Between a robot's elbow and wrist runs this link, 291 mm from seat to seat, with power and data leads inside. At the elbow it drops 9 mm deep into a Ø81 socket, held by eight radial M4 screws 4 mm from its end, the first at 22.5°. Two Ø5 pins on Ø72 stand 5 mm into it. At the wrist the socket is Ø76 and 7 mm deep, with eight M3 screws 3.4 mm from the end and two Ø4 pins on Ø67, 3.75 mm long. At each end the pins lie at 0° and 135°, counted about the direction into the link, with both zeros in line. The sockets' rims are Ø92 and Ø86. The elbow drive can load it with 157 N m, and its brake with 190 N m before it slips; another link passes 70 mm from its axis. 400 are needed a year.

The ends need thick walls for radial threads, while the middle should be light and still pass leads. That makes a hollow wider behind the elbow end than at its mouth, which a boring bar reaches badly and a sand core forms easily. So it is an A356 sand casting, with the ends turned and the pin holes reamed.

The walls are 9 mm at the ends, where the screw holes go right through, and 4 mm between. Just outside each socket they swell to 14 mm, which the foundry must feed or chill against shrinkage. The skin starts 0.2 mm inside each socket's rim and narrows to a Ø69 waist. There the section modulus is 12,550 mm³, and the brake's 190 N m gives 15.1 MPa, little for this alloy. The 4 mm wall is there for casting and stiffness.

The model, in CadQuery:

```python
"""Forearm. z runs from elbow to wrist and is 0 on the elbow joint's axis; the link's ends lie at 66 and 357. The rings are the parts that hold the sockets."""

import math
import cadquery as cq

FOREARM = 411.5
SLIP = 0.04
DOWEL_FIT = 0.02
LEAD = 0.4
RING_SCREWS = 8
RING_START = 22.5
RING_DOWELS = (0, 135)
MIDDLE_RING = dict(d=92, height=15, socket=81, floor=6, radial=(4, 12), level=10, dowel=("Ring dowel", 5, 16))
SMALL_RING = dict(d=86, height=11.5, socket=76, floor=4.5, radial=(3, 10), level=7.9, dowel=("Small ring dowel", 4, 12))
LINK_BOSS = 9
SMALL = dict(port=50)
LINK_WALL = 4
ELBOW_FACE = 60
FORE_TUBE = dict(start=ELBOW_FACE, end=FOREARM - SMALL["port"], rings=(MIDDLE_RING, SMALL_RING), rows=((105, 40.5), (150, 36.5), (210, 34.5), (270, 35.5), (315, 38.5)))


def dowel_reach(ring):
    """How far a dowel stands out on each side of the ring's floor."""
    return (ring["dowel"][2] - ring["floor"]) / 2


def spigot_holes(ring):
    """Radial threads and dowel holes in what sits in a ring."""
    d, depth = ring["dowel"][1] + DOWEL_FIT, dowel_reach(ring) + 0.5
    core, drilled = round(d - 0.2, 1), depth + 0.6
    r = (ring["socket"] - LINK_BOSS) / 2
    places = [(r * math.cos(math.radians(angle)), r * math.sin(math.radians(angle))) for angle in RING_DOWELS]
    floor = cq.Workplane("XY", origin=(0, 0, ring["floor"])).pushPoints(places)
    holes = floor.circle(d / 2).extrude(depth)
    holes = holes.union(
        cq.Workplane("XY", origin=(0, 0, ring["floor"]))
        .pushPoints(places)
        .circle(core / 2)
        .extrude(drilled)
    )
    thread = (
        cq.Workplane("YZ", origin=(ring["socket"] / 2, 0, ring["level"]))
        .circle(ring["radial"][0] / 2)
        .extrude(-(LINK_BOSS + 1.5))
    )
    for k in range(RING_SCREWS):
        holes = holes.union(thread.rotate((0, 0, 0), (0, 0, 1), RING_START + k * 360 / RING_SCREWS))
    return holes


def tube_skin(tube):
    first, last = tube["rings"]
    return [
        (first["d"] / 2 - 0.2, tube["start"] + first["height"] + 0.1),
        *[(r, z) for z, r in tube["rows"]],
        (last["d"] / 2 - 0.2, tube["end"] - last["height"] - 0.1),
    ]


def tube_radius(tube, z):
    line, low, high = cq.Edge.makeSpline([cq.Vector(*p) for p in tube_skin(tube)]), 0, 1
    for _ in range(16):
        middle = (low + high) / 2
        low, high = (middle, high) if line.positionAt(middle).y < z else (low, middle)
    return line.positionAt(low).x


def tube_room(tube):
    """The hollow of a link: it follows the skin, and narrows to a thick wall for the screws at each end."""
    (first, last), skin = tube["rings"], tube_skin(tube)
    low, high = skin[0][1] + 5, skin[-1][1] - 5
    line = [(tube_radius(tube, z) - LINK_WALL, z) for z in (low + 10 + (high - low - 20) * k / 10 for k in range(11))]
    a, b = first["socket"] / 2 - LINK_BOSS, last["socket"] / 2 - LINK_BOSS
    bottom, top = tube["start"] + first["floor"], tube["end"] - last["floor"]
    return (
        cq.Workplane("XZ")
        .moveTo(0, bottom)
        .lineTo(a, bottom)
        .lineTo(a, low)
        .lineTo(*line[0])
        .spline(line[1:], includeCurrent=True)
        .lineTo(b, high)
        .lineTo(b, top)
        .lineTo(0, top)
        .close()
        .revolve(360, (0, 0, 0), (0, 1, 0))
    )


def tube_spigot(ring):
    """One end, measured from the face that its ring sits on."""
    r = (ring["socket"] - SLIP) / 2
    return [(r - LEAD, ring["floor"]), (r, ring["floor"] + LEAD), (r, ring["height"] + 0.1)]


tube = FORE_TUBE

skin = tube_skin(tube)
near = [(r, tube["start"] + z) for r, z in tube_spigot(tube["rings"][0])]
far = [(r, tube["end"] - z) for r, z in tube_spigot(tube["rings"][1])]
piece = (
    cq.Workplane("XZ")
    .moveTo(0, near[0][1])
    .lineTo(*near[0])
    .lineTo(*near[1])
    .lineTo(*near[2])
    .lineTo(*skin[0])
    .spline(skin[1:], includeCurrent=True)
    .lineTo(*far[2])
    .lineTo(*far[1])
    .lineTo(*far[0])
    .lineTo(0, far[0][1])
    .close()
    .revolve(360, (0, 0, 0), (0, 1, 0))
    .cut(tube_room(tube))
    .cut(spigot_holes(tube["rings"][0]).translate((0, 0, tube["start"])))
    .cut(spigot_holes(tube["rings"][1]).rotate((0, 0, 0), (1, 0, 0), 180).translate((0, 0, tube["end"])))
)

result = piece
```
